- Job: the lower front wall of an outdoor high-voltage cabinet. It surrounds the door, lets cooling air in beside it, and keeps out rain and a 12.5 mm ball.
- Datum: middle of the wall seen from outside, heights from the ground.
- Frame: M6 threads at x = ±554, six heights from 177 to 1082 in steps of 181. The welded frame may stray 3 mm sideways.
- Side walls: their flanges fold over this wall beyond x = ±531, 2 mm in front of the frame. Their bends, 2 mm inside radius, have their inner faces at ±571.
- Upper wall: starts at 1112 and must overlap.
- Door: opening 616 x 862 centred at 646. The gasket presses on a track from 628 x 876 to 648 x 896.
- Hinges: M6 screws at x = 341, 13 mm above and below 293, 646 and 999. They come through 7 mm holes in the frame.
- Earth stud at x = -422, height 622; its M10 nut passes through.
- 120 a year.

The side flanges leave a 2 mm gap, so the sheet is 2 mm, in 304 because it stands bare in the rain. It stays flat and ends at ±566. The flanges' bends begin at 571 - 2 = 569, but the side walls share the post screws, so where a post stands 3 mm inward the bend begins at 566, and a sheet out to ±569 would run 3 mm into it. The shorter one still has 6 mm beyond the slots. It runs from 142 to 1125, which puts 13 mm behind the upper wall.

The post screws get slots of 12 x 7 mm, 3 mm of travel each way for an M6. The hinge screws get 11 mm holes for the same reason: 2.5 mm each way here and 0.5 mm in the frame's 7 mm holes make up the 3 mm.

Louvres stand in one column each side at x = ±458, clear of both the gasket track and the side flanges. They open downward with a 5 mm mouth, well under the 12.5 mm ball. Ten rows a side would make 20, but one would run into the 24 mm hole for the earth nut, so there are 19.

At 120 a year a turret punch does it all, with one louvre tool and every form on the outside.

The model, in build123d:

```python
"""Lower front panel."""

from build123d import *

FRAME_Y = 571
ANGLE = 50
PAD_T = 10
CASTOR_H = 155
T = 2
BEND_R = 2
BASE_Z = CASTOR_H + PAD_T
LOWER, UPPER = (142, 1125), (1112, 1576)  # bottom and top edges of the two bands
LAP, SCREW_IN, SCREW_HOLE = 42, 17, 7
SCREW_SLOT, HINGE_HOLE = (12, SCREW_HOLE), 11  # take up the 3 by which the welded frame may stray
STRAY = 3  # the side walls' bends come in with the posts, so the sheet ends short of them by this
LOWER_SCREWS = [177 + 181 * i for i in range(6)]
UPPER_SCREWS = [1138, 1207, 1262, 1388, 1515]
LOUVRE_L, LOUVRE_W, LOUVRE_H = 78, 17, 7
DOOR_COLUMNS = [-458, 458]
DOOR_ROWS = [228 + 94 * i for i in range(10)]
EARTHING_Y, EARTHING_Z = 422, (622, BASE_Z + 1.5 * ANGLE)  # the frame's two M10 earth studs
EARTHING_HOLE = 24  # the panels pass over the studs' nuts
DOOR_Z = 646
OPENING_W, OPENING_H = 616, 862
HINGE_Z = [DOOR_Z + 353 * i for i in (-1, 0, 1)]
HINGE_Y = -341
HINGE_SCREWS = (-13, 13)
SIDES = (-1, 1)


def grid(us, vs):
    return [(u, v) for u in us for v in vs]


SCREW_Y = FRAME_Y - SCREW_IN
LOWER_FRONT = dict(ends=(BEND_R + STRAY - FRAME_Y, FRAME_Y - BEND_R - STRAY), band=LOWER, laps=[], window=(OPENING_W, DOOR_Z - OPENING_H / 2, DOOR_Z + OPENING_H / 2),
                   louvres=[p for p in grid(DOOR_COLUMNS, DOOR_ROWS) if p != (DOOR_COLUMNS[0], DOOR_ROWS[4])],
                   holes={SCREW_SLOT: grid((-SCREW_Y, SCREW_Y), LOWER_SCREWS), HINGE_HOLE: [(-HINGE_Y, z + dz) for z, dz in grid(HINGE_Z, HINGE_SCREWS)],
                          EARTHING_HOLE: [(-EARTHING_Y, EARTHING_Z[0])]})
LAP_SCREWS = {LOWER: (SCREW_IN, LOWER_SCREWS), UPPER: (SCREW_IN + 3 * T, UPPER_SCREWS)}  # behind the panel's inner face, and heights


def rectangle(u0, v0, u1, v1):
    return Pos((u0 + u1) / 2, (v0 + v1) / 2) * Rectangle(abs(u1 - u0), abs(v1 - v0), mode=Mode.PRIVATE)


def fold(u, s, depth, t=T, r=BEND_R):
    """Section of a flange folded down from a sheet that lies between 0 and t; its outer face is at u and looks toward s."""
    with BuildSketch() as section:
        with Locations((u - s * (r + t), -r)):
            Circle(r + t)
            Circle(r, mode=Mode.SUBTRACT)
        add(rectangle(u - s * (r + t), -r, u, t), mode=Mode.INTERSECT)
        add(rectangle(u - s * t, t - depth, u, -r))
    return section.sketch


def panel(ends, band, laps, louvres, holes, window=None):
    """x runs along the wall, y is the height above the floor, z points outward from the inner face."""
    left, right = (u - s * (BEND_R + T) * (s in laps) for u, s in zip(ends, SIDES))
    behind, heights = LAP_SCREWS[band]
    with BuildPart() as hood:  # open downward
        with BuildSketch(Plane.YZ):
            Polygon((-LOUVRE_W / 2, 0), (LOUVRE_W / 2, 0), (-LOUVRE_W / 2, LOUVRE_H), align=None)
        extrude(amount=LOUVRE_L, both=True)
        with BuildSketch(Plane.XZ):
            Trapezoid(LOUVRE_L, LOUVRE_H, 45, align=(Align.CENTER, Align.MIN))
        extrude(amount=LOUVRE_W, both=True, mode=Mode.INTERSECT)
    with BuildPart() as sheet:
        with BuildSketch():
            add(rectangle(left, band[0], right, band[1]))
            for size, places in holes.items():
                with Locations(*places):
                    if size == SCREW_SLOT:
                        SlotOverall(*size, mode=Mode.SUBTRACT)
                    else:
                        Circle(size / 2, mode=Mode.SUBTRACT)
            if window:
                add(rectangle(-window[0] / 2, window[1], window[0] / 2, window[2]), mode=Mode.SUBTRACT)
        extrude(amount=T)
        for s in laps:
            with BuildSketch(Plane.XZ.offset(-band[1])):
                add(fold(ends[s > 0], s, LAP))
            extrude(amount=band[1] - band[0])
            with Locations(Plane.YZ.offset(ends[s > 0])), Locations(*grid(heights, [-behind])):
                Cylinder(SCREW_HOLE / 2, 3 * T, mode=Mode.SUBTRACT)
        with Locations(*[(u, v, T) for u, v in louvres]):
            add(hood.part)
        with Locations(*louvres):
            add(hood.part, mode=Mode.SUBTRACT)
    return sheet.part


result = panel(**LOWER_FRONT)
```
